Behind a servo motor's encoder the housing is open for service. A removable cover must keep coolant and knocks out. Distances run rearward from the cover's joint.

- Joint: a flat rubber packing with a 157 mm round outline and four ears, 16 mm wide, reaching 86 mm from the axis.
- A centring lip of 145 mm diameter stands 1.8 mm through the joint.
- Four M5 × 35 screws on a 160 mm circle, at 45°. Below the joint they pass 8 mm of sleeve, and the threads beyond are 14 mm deep.
- The encoder's connector reaches 5.6 mm past the joint.
- The motor bay ends 71 mm behind the joint.
- Air inside up to 70 °C; coolant splash outside.
- 1,500 a year, painted.

A shallow cup does the job. It is 15 mm deep with a 3.5 mm floor, so there is 11.5 mm inside and the 5.6 mm connector clears the floor by 5.9 mm.

The outline follows the packing, ears included, so the rubber is pressed over nearly its whole face. The ears run the full depth. The screws therefore clamp through solid metal, with their heads on the outer face and 12 mm of thread engaged beyond the sleeves.

A356 in a gravity die gives a stiff rim and a sound skin for paint. The sides have 2° of draft and the outer edge is rounded by 1.2 mm.

As cast, the rim would be neither flat nor round enough to seal and centre. It carries 1 mm of stock and is turned, together with a register of 145.5 mm, 2.5 mm deep, that fits over the lip with 0.25 mm all round. The 5.5 mm screw holes are drilled.

The model, in CadQuery:

```python
"""Back cover. z = 0 is the joint, and rearward is -Z."""

import math
import cadquery as cq

DIAGONALS = (45, 135, 225, 315)
CLEAR = {3: 3.4, 4: 4.5, 5: 5.5, 8: 9}
BARREL_R = 78.5
EAR_W, EAR_R, EAR_CIRCLE = 16, 86, 160
REGISTER_R = 72.5
REGISTER_PLAY = 0.25
REGISTER_DEPTH = 2.5
COVER_L, COVER_WALL = 15, 3.5


def polar(radius, angle):
    return radius * math.cos(math.radians(angle)), radius * math.sin(math.radians(angle))


def rearward(z):
    """The plane at z that faces the back of the motor."""
    return cq.Plane(origin=(0, 0, z), xDir=(-1, 0, 0), normal=(0, 0, -1))


def eared_outline():
    """The round outline of packing and cover, with an ear for each screw."""
    return (
        cq.Sketch()
        .circle(BARREL_R)
        .rect(2 * EAR_R, EAR_W, angle=DIAGONALS[0])
        .rect(2 * EAR_R, EAR_W, angle=DIAGONALS[1])
        .reset()
        .clean()
        .vertices()
        .filter(lambda v: math.hypot(v.X, v.Y) > EAR_R)
        .fillet(3)
        .reset()
        .vertices()
        .filter(lambda v: abs(math.hypot(v.X, v.Y) - BARREL_R) < 1e-3 and abs(v.Y) > 1e-3)
        .fillet(2)
        .reset()
    )


EAR_HOLES = [polar(EAR_CIRCLE / 2, a) for a in DIAGONALS]
COVER_STOCK, COVER_DRAFT = 1, 2


def back_cover_casting():
    floor, wall = COVER_WALL - COVER_L, REGISTER_R - 0.5
    cavity = (
        cq.Workplane("XZ")
        .polyline([(0, COVER_STOCK), (wall, COVER_STOCK), (wall - 0.6, floor), (0, floor)])
        .close()
        .revolve(360, (0, 0, 0), (0, 1, 0))
        .faces("<Z")
        .edges()
        .fillet(3)
    )
    return (
        cq.Workplane(rearward(COVER_STOCK))
        .placeSketch(eared_outline())
        .extrude(COVER_L + COVER_STOCK, taper=COVER_DRAFT)
        .faces("<Z")
        .edges()
        .fillet(1.2)
        .cut(cavity)
    )


register = REGISTER_R + REGISTER_PLAY
machining = (
    cq.Workplane("XZ")
    .moveTo(0, 5)
    .lineTo(EAR_R + 3, 5)
    .lineTo(EAR_R + 3, 0)
    .lineTo(register + 0.3, 0)
    .lineTo(register, -0.3)
    .lineTo(register, -REGISTER_DEPTH + 0.4)
    .tangentArcPoint((register - 0.4, -REGISTER_DEPTH), relative=False)
    .lineTo(0, -REGISTER_DEPTH)
    .close()
    .revolve(360, (0, 0, 0), (0, 1, 0))
)

cover = (
    back_cover_casting()
    .cut(machining)
    .copyWorkplane(cq.Workplane("XY"))
    .pushPoints(EAR_HOLES)
    .hole(CLEAR[5])
)

result = cover
```
